This is one half of a hand lever that pumps a small water cylinder. The halves meet at z = 0; yours lies on the minus side. The origin is the pivot, x runs to the grip.

- Pivot: a fixed 5 mm axle, standing out of a wall whose face is at z −9.
- Cylinder rod: an eye 4.4 mm thick, centred on z = 0, on a 3 mm pin at (18.5, −6.0). The other half carries the pin, which reaches z −5.4.
- Brake: a 7 mm shoe slides along z at (15.3, 8.5) and rubs on the wall with its rubber pad. A 6.8 mm spring behind it reaches through to the other half's shoe.
- Other half: 2.4 mm pegs at (35, 0) and (49.3, 0), reaching z −3.
- Grip: a 9.4 mm bar along z, pressed on with its axis at x = 60; its socket is 4.8 mm in y and 6 mm in z, half of it yours, and runs from x 55.3 to 62.2.

A child may push with 40 N at the grip, shared by both halves. We need 250,000 a year.

At 250,000 a year this is a moulded ABS half shell, open at the joint face so that it can come off its core without slides. Above the web, the steel before the arm's end wall can leave only toward the joint. Drafted like the rest of the arm, that wall would lean 1° the wrong way, an undercut of 0.09 mm over 5 mm of height. So its outer face, and that of the side walls where they stand over the web, leans 1° the other way. This brings the end wall out from x = 29 at the joint to 28.9 at the web, where it is 1.8 mm thick.

Near the pivot the rod swings between the halves, so only a 1.6 mm web remains there, out at z −5 to −6.6. The pivot boss runs on to −8.8, which leaves 0.2 mm to the wall, with a 5.25 mm bore. The brake's tube has a bore of 7.25 mm, drafted to 7.4 mm, and ends at −8.6, so it guides the shoe almost to the surface it rubs on. The crank boss stops at −2.4 and leaves the eye 0.2 mm on its side.

From x = 29 the lever becomes a hollow arm with 1.6 mm walls. It is 13.2 mm wide at x = 36 and tapers to 8.4 mm at the grip, as the bending load falls. The pin and pegs press into ribbed holes, which forgive small errors in size. The half tongue is cored to keep its wall even.

The model, in build123d:

```python
"""Far lever."""

import math
from build123d import *

WALL = 1.6
DRAFT = 1
FINE = 0.6                                  # draft of ribs, bosses and bores
PLAY = 0.25                                 # running fits, on the diameter
TIGHT, KNURL_FOOT = 0.2, 0.6                # press seats are knurled: the interference over their ribs, and the width of a rib
PEG, PEG_LENGTH = 2.4, 3                    # pegs that join two halves
CUT, APART = Mode.SUBTRACT, Mode.PRIVATE
NEAR, FAR = 1, -1                           # the lever's two halves; z points toward the near one
LARGE = dict(bore=12, outer=15, neck=9, floor=4, piston=7, front=1.8, button=6.6, waist=5.2, core=8.4, rod=(8, 4.4), pin=3, skirt=5)
LEVER_LENGTH = 60
CRANK_R, CRANK_ANGLE = 19.5, -18            # the cylinder rod's pin, from the pivot
LEVER_HALF, LEVER_AXLE, LEVER_ROOT = 6.6, 5, 29
BRAKE_R = 17.5
BRAKE_ANGLE = 29
BRAKE_TUBE = 8.6
SHOE_D = 7
CHEEK_IN = 9
GRIP_D = 9.4
TONGUE = (4.8, 6)


def polar(r, angle, centre=(0, 0)):
    return (centre[0] + r * math.cos(math.radians(angle)), centre[1] + r * math.sin(math.radians(angle)))


def joined(bends):
    """A face from bends (start, middle, end) with a straight line from each to the next; a sharp corner has no middle."""
    edges = []
    for (a, middle, b), after in zip(bends, bends[1:] + bends[:1]):
        if middle is not None:
            edges.append(Edge.make_three_point_arc(a, middle, b))
        edges.append(Edge.make_line(b, after[0]))
    return Face(Wire(edges))


def corners(*points):
    """A sketch through corners (x, y) or (x, y, radius). Like all sketches here it is drawn for a given inset."""
    area = sum(a[0] * b[1] - a[1] * b[0] for a, b in zip(points, points[1:] + points[:1]))
    points = points if area > 0 else points[::-1]

    def sketch(inset=0):
        bends = []
        for before, here, after in zip(points[-1:] + points[:-1], points, points[1:] + points[:1]):
            p = Vector(*here[:2])
            a, b = (p - Vector(*before[:2])).normalized(), (Vector(*after[:2]) - p).normalized()
            turn = math.atan2(a.cross(b).Z, a.dot(b))
            p += Vector(-a.Y - b.Y, a.X + b.X) * (inset / (1 + a.dot(b)))
            if len(here) == 2 or not here[2]:
                bends.append((p, None, p))
                continue
            r = max(here[2] - math.copysign(1, turn) * inset, 0.2)
            leg = r * math.tan(abs(turn) / 2)
            bends.append((p - a * leg, p + (b - a).normalized() * (r / math.cos(turn / 2) - r), p + b * leg))
        return joined(bends)
    return sketch


def belt(*circles):
    """A sketch that runs counter-clockwise round circles (x, y, radius); a negative radius is a hollow."""
    def sketch(inset=0):
        rounds = [(Vector(x, y), r - inset) for x, y, r in circles]
        normals = [math.atan2((q - p).Y, (q - p).X) - math.acos((r - s) / (q - p).length) for (p, r), (q, s) in zip(rounds, rounds[1:] + rounds[:1])]
        bends = []
        for (p, r), a, b in zip(rounds, normals[-1:] + normals[:-1], normals):
            sweep = (b - a) % math.tau if r > 0 else -((a - b) % math.tau)
            bends.append(tuple(p + Vector(math.cos(a + k * sweep), math.sin(a + k * sweep)) * r for k in (0, 0.5, 1)))
        return joined(bends)
    return sketch


def disc(x, y, d):
    return lambda inset=0: Face(Wire.make_circle(d / 2 - inset, Plane((x, y, 0))))


def plate(x0, x1, y0, y1, r=0):
    return corners((x0, y0, r), (x1, y0, r), (x1, y1, r), (x0, y1, r))


def knurl(x, y, d):
    """A sketch of the press seat for a pin of diameter d: sharp ribs, with flats between them that clear the pin."""
    ribs, foot = max(6, round(1.2 * d)), math.degrees(KNURL_FOOT / d)
    tip, root = (d - TIGHT) / 2, (d + TIGHT) / 2 / math.cos(math.radians(180 / ribs - foot))
    points = [(r, 360 * k / ribs + way * foot) for k in range(ribs) for r, way in ((root, -1), (tip, 0), (root, 1))]
    return lambda inset=0: corners(*(polar(r - inset, angle, (x, y)) for r, angle in points))()


def placed(solid, mode):
    return solid if mode == APART else add(solid, mode=mode)


def pad(sketch, z0, z1, draft=FINE, inset=0, edge=0, lead=0, on=Plane.XY, mode=Mode.ADD):
    """Extrudes a sketch from z0 to z1. It narrows toward z1 by the draft; its edge there is rounded (edge) or chamfered (lead)."""
    slope, way = math.tan(math.radians(draft)), math.copysign(1, z1 - z0)
    levels = [(z0, 0), (z1 - way * lead, 0), (z1, lead)] if lead else [(z0, 0), (z1, 0)]
    faces = [sketch(inset + more + slope * abs(z - z0)).moved(Pos(0, 0, z)) for z, more in levels]
    solid = Solid.make_loft([f.outer_wire() for f in faces], ruled=True) if draft or lead else Solid.extrude(faces[0], (0, 0, z1 - z0))
    if edge:
        solid = solid.fillet(edge, solid.edges().filter_by_position(Axis.Z, z1 - 0.001, z1 + 0.001).filter_by(Plane.XY))
    return placed(solid.moved(on.location), mode)


def pocket(sketch, z0, z1, draft=FINE, **more):
    """Cuts a sketch from its mouth at z0 to its floor at z1."""
    return pad(sketch, z0, z1, draft, mode=CUT, **more)


def both(sketch, half, draft=FINE, on=Plane.XY, mode=Mode.ADD, **more):
    """Extrudes a sketch to both sides, with draft from the middle."""
    if not draft and not more:
        return pad(sketch, -half, half, 0, on=on, mode=mode)
    return placed(pad(sketch, 0, half, draft, on=on, mode=APART, **more) + pad(sketch, 0, -half, draft, on=on, mode=APART, **more), mode)


def above(profile, side=1, drop=0):
    """All that lies beyond a side profile (x, z, radius), lowered by drop."""
    far = [(profile[-1][0], side * 150), (profile[0][0], side * 150)]
    return both(corners(*((x, z - side * drop, r) for x, z, r in profile), *far), 200, 0, on=Plane.XZ, mode=APART)


def cranked(sketch, split, profile, side, inset=0, edge=0):
    """One half of a link: its outline from the split up to a side profile, with the edge rounded."""
    solid = (pad(sketch, split, split + side * 25, DRAFT, inset, mode=APART) - above(profile, side, inset)).solid()
    if edge:
        crown = [e for f in solid.faces() if side * f.normal_at().Z > 0.3 for e in f.edges()]
        solid = solid.fillet(edge, [e for e in crown if sum(e.is_same(other) for other in crown) == 1])
    return solid


def pegged(at, side, root, gap=0, d=PEG, boss=PEG + 2.4):
    """A peg of the near half that is pressed into the far one; between their bosses it may carry an eye."""
    pad(disc(*at, boss), side * gap, side * root, -FINE)
    if side == NEAR:
        if gap:
            pad(disc(*at, d), -gap, gap, -0.55)
        pad(disc(*at, d), -gap, -gap - PEG_LENGTH, lead=0.3)
    else:
        pocket(knurl(*at, d), -gap, -gap - PEG_LENGTH - 0.3)


side = FAR

crank, brake = polar(CRANK_R, CRANK_ANGLE), polar(BRAKE_R, BRAKE_ANGLE)
root, neck = LEVER_ROOT, LEVER_LENGTH - GRIP_D / 2
arm = corners((root, -6.3), (root + 7, -6.6), (neck, -4.2), (neck, 4.2), (root + 7, 6.6), (root, 6.3))
slope = [(0, side * LEVER_HALF, 0), (root + 7, side * LEVER_HALF, 0), (neck + 5, side * 4.4, 0)]
web, web_top = belt((0, 0, 5), (*crank, 3.6), (root + 1.5, 0, 5.6), (*brake, 5.1)), side * (LEVER_HALF - WALL)
with BuildPart() as half:
    add(cranked(arm, 0, slope, side))
    # Over the web the mould's steel leaves toward the joint, so there the arm's outer faces lean the other way
    add(pad(arm, 0, web_top, -DRAFT, mode=APART) & pad(web, 0, web_top, 0, mode=APART))
    add(cranked(arm, 0, slope, side, WALL), mode=CUT)
    pad(web, web_top, side * LEVER_HALF, 0)
    pad(disc(0, 0, LEVER_AXLE + 3), side * 6, side * (CHEEK_IN - 0.2), DRAFT)
    pocket(disc(0, 0, LEVER_AXLE + PLAY), side * (LEVER_HALF - WALL), side * CHEEK_IN, -FINE)
    pad(disc(*brake, SHOE_D + 2.8), side * 6, 0)                                # the tube of the brake's spring and shoes
    pad(disc(*brake, SHOE_D + 2.8), side * 6, side * BRAKE_TUBE)
    pocket(disc(*brake, SHOE_D + PLAY), 0, side * BRAKE_TUBE, -FINE)
    for at, d, mouth in (((0, 0), LEVER_AXLE, CHEEK_IN - 0.2), (brake, SHOE_D, BRAKE_TUBE)):
        pocket(disc(*at, d + PLAY), side * (mouth - 0.4), side * mouth, -45)
    pegged(crank, side, 6, LARGE["rod"][1] / 2 + 0.2, LARGE["pin"], 5.6)
    pegged((root + 6, 0), side, 5.6)
    pegged((neck - 6, 0), side, 4.2)
    pad(plate(neck - 1, LEVER_LENGTH + 2, -TONGUE[0] / 2, TONGUE[0] / 2), 0, side * TONGUE[1] / 2, 0)
    pocket(plate(neck + 0.5, LEVER_LENGTH + 0.6, -1, 1), 0, side * 1.6, 0)

result = half.part
```
